In each 12 mm bore of a small air slide, a piston must turn air at up to 0.7 MPa into push and pull on a rod. The rod's M4 spigot stands 6.1 mm out of a magnet holder, whose hub the piston has to clamp; counted backwards from that hub's end face, the head cap comes within 8.5 mm when the table is retracted, and the air hole's near edge within 5.8 mm, which the seal must not touch. The seal is a bought double-acting ring, 12 x 8 x 1.5 mm; a stop can pull the thread with 250 N, the joint must not leak or loosen, and 4,000 pistons are needed a year.

A length of 6.5 mm covers the whole spigot and leaves 2 mm to the head cap, so the piston never strikes it. Turned from 6061-T6 bar, it is grooved and tapped in one chucking, which keeps seal and thread on one axis, and then faced.

The outside is 11.85 mm, 0.15 mm under the bore, so the seal does the sealing and the metal normally runs clear. The seal's groove is 8 mm in diameter and 1.85 mm wide. It lies 1.35 to 3.2 mm from the hub's end and so stays about 2.5 mm short of the air hole.

The M4 thread goes right through, with chamfers at both ends. About 5 mm of full thread in aluminium is ample for 250 N. Thread sealant locks it and closes the leak path along the spigot. Under the groove 2 mm of wall remains round the thread.

The part in CadQuery (millimetres):

```python
"""Piston. Its end towards the head cap is at z = 0; the end that clamps the magnet holder's hub is at z = 6.5."""

import cadquery as cq

M4_D = 4
LEAD = 0.3  # chamfer on the outer edges and at both ends of the thread
PISTON_D, PISTON_L = 11.85, 6.5
PISTON_GROOVE_D, PISTON_GROOVE_W, PISTON_GROOVE_AT = 8, 1.85, 3.3

groove = (
    cq.Workplane("XY", origin=(0, 0, PISTON_GROOVE_AT))
    .circle(PISTON_D / 2)
    .circle(PISTON_GROOVE_D / 2)
    .extrude(PISTON_GROOVE_W)
)

piston = (
    cq.Workplane("XY")
    .circle(PISTON_D / 2)
    .circle(M4_D / 2)
    .extrude(PISTON_L)
    .faces("<Z or >Z")
    .edges()
    .chamfer(LEAD)
    .cut(groove)
)

result = piston
```
